- Toothed pulley on the shaft of a servo motor, driving a machine's feed axis.
- Belt: S8M (8 mm pitch), 40 mm wide, on 36 teeth. Net pull is 2,510 N at the peak, reversing, at up to 4,000 rpm.
- It is held by a bought friction clamp, 70 mm outside and 36 mm long, inserted from the front. From 12 to 36 mm behind the pulley's front face, the clamp's outer ring spreads with about 200 kN. It must find its place endways without a gauge.
- Two sheet-metal rings guide the belt, one at each end of the teeth. They are 1.5 mm thick with a 79 mm bore, and the pulley must carry them.
- The whole must pass a 114.3 mm bore.
- Oil mist and chips.
- 6,000 a year.

The clamp, not the belt, decides the material. It presses on the bore with 200,000 / (π × 70 × 24) = 38 MPa. Under the tooth grooves only 7.3 mm of wall is left, which puts about 200 MPa of hoop stress in it. C45 steel carries that.

Thirty-six teeth give an outside of 90.3 mm. The grooves are hobbed in one pass, on the finished bore, so they run true to the clamp. The toothed width is 41 mm, 1 mm more than the belt.

The 70 mm bore ends 36 mm in, at a shoulder that narrows to 64 mm. The clamp's outer ring stops there.

Each end has a spigot 78.7 mm across for a guide ring. Its rim is staked outward to 80 mm, over the ring's 79 mm bore, which needs no screws in a thin wall. The pulley is 45 mm long in all. Small drilled spots in the end face balance it.

CAD program (FreeCAD, mm):

```python
"""Pulley."""

import math
import FreeCAD as App
import Part
from FreeCAD import Vector

LEAD_IN = 0.5
PULLEY_TEETH = 36
PULLEY_D = 90.3
PULLEY_W = 41
BELT_PITCH, GROOVE_DEEP, GROOVE_W, GROOVE_FLANK_R, GROOVE_ROOT_R, TOOTH_TIP_R = 8, 2.83, 5.2, 5.3, 0.4, 0.75
PULLEY_FLANGE_T = 1.5
PULLEY_SPIGOT_D, PULLEY_SPIGOT_PLAY, STAKE = 79, 0.3, 0.5
BALANCE_R, BALANCE_D, BALANCE_ANGLES = 37.2, 2.5, (44, 50, 56, 143, 225, 320, 326, 332)
CLAMP_D = 70
CLAMP_L = 36
CLAMP_STOP_D = 64
PULLEY_STEP = PULLEY_FLANGE_T + STAKE
PULLEY_L = PULLEY_W + 2 * PULLEY_STEP
Z_AXIS = Vector(0, 0, 1)


def polar(radius, angle):
    return radius * math.cos(math.radians(angle)), radius * math.sin(math.radians(angle))


def half_section(points):
    """A closed outline of (radius, z), to revolve about Z."""
    corners = [Vector(r, 0, z) for r, z in points]
    return Part.Face(Part.makePolygon(corners + corners[:1]))


def arc(center, start, end):
    """The shorter arc about center from start to end."""
    middle = (start + end) * 0.5 - center
    middle.normalize()
    return Part.Arc(start, center + middle * (start - center).Length, end).toShape()


def belt_groove():
    """A groove along +X and the tooth tip after it; each flank is an arc about a point of the pitch line."""
    tip_r = PULLEY_D / 2
    floor, pitch_r = tip_r - GROOVE_DEEP, PULLEY_TEETH * BELT_PITCH / math.tau
    flank = Vector(pitch_r, GROOVE_W / 2 - GROOVE_FLANK_R, 0)

    # root fillet, tangent to the floor and inside the flank's circle
    root_x = floor + GROOVE_ROOT_R
    root_y = flank.y + math.sqrt((GROOVE_FLANK_R - GROOVE_ROOT_R) ** 2 - (pitch_r - root_x) ** 2)
    root = Vector(root_x, root_y, 0)

    # tip fillet, inside the tip circle and outside the flank's circle
    r1, r2, d = tip_r - TOOTH_TIP_R, GROOVE_FLANK_R + TOOTH_TIP_R, flank.Length
    along = (r1**2 - r2**2 + d**2) / (2 * d)
    across = math.sqrt(r1**2 - along**2)
    u = flank * (1 / d)
    tip = u * along + Vector(-u.y, u.x, 0) * across

    upper = [
        Vector(floor, root_y, 0),
        flank + (root - flank) * (GROOVE_FLANK_R / (GROOVE_FLANK_R - GROOVE_ROOT_R)),
        flank + (tip - flank) * (GROOVE_FLANK_R / r2),
        tip * (tip_r / r1),
    ]
    lower = [Vector(p.x, -p.y, 0) for p in upper]
    centers = [root, flank, tip]
    next_tip = App.Rotation(Z_AXIS, 360 / PULLEY_TEETH).multVec(lower[3])

    edges = [arc(Vector(centers[i].x, -centers[i].y, 0), lower[i + 1], lower[i]) for i in (2, 1, 0)]
    edges.append(Part.LineSegment(lower[0], upper[0]).toShape())
    edges += [arc(centers[i], upper[i], upper[i + 1]) for i in (0, 1, 2)]
    edges.append(arc(Vector(0, 0, 0), upper[3], next_tip))
    return edges


staked = True

spigot, bore = (PULLEY_SPIGOT_D - PULLEY_SPIGOT_PLAY) / 2, CLAMP_D / 2
lip = PULLEY_SPIGOT_D / 2 + STAKE
raised = 0 if staked else STAKE * (lip**2 - spigot**2) / (spigot**2 - bore**2)
rim = [(lip, 0), (lip, STAKE), (spigot, STAKE)] if staked else [(spigot, -raised)]
rim += [(spigot, PULLEY_STEP), (PULLEY_D / 2 + 1, PULLEY_STEP)]

groove = belt_groove()
outline = [e.rotated(Vector(0, 0, 0), Z_AXIS, i * 360 / PULLEY_TEETH) for i in range(PULLEY_TEETH) for e in groove]
teeth = Part.Face(Part.Wire(outline))
teeth.translate(Vector(0, 0, -raised))
teeth = teeth.extrude(Vector(0, 0, PULLEY_L + 2 * raised))

section = half_section([(bore + LEAD_IN, -raised), *rim, *[(r, PULLEY_L - z) for r, z in rim[::-1]],
                        (CLAMP_STOP_D / 2, PULLEY_L + raised), (CLAMP_STOP_D / 2, CLAMP_L),
                        (bore, CLAMP_L), (bore, LEAD_IN - raised)])
pulley = section.revolve(Vector(0, 0, 0), Z_AXIS, 360).common(teeth)

# balancing spots
for angle in BALANCE_ANGLES:
    pulley = pulley.cut(Part.makeCone(BALANCE_D / 2, 0, BALANCE_D / 2, Vector(*polar(BALANCE_R, angle), -raised)))

result = pulley
Part.show(result)
```
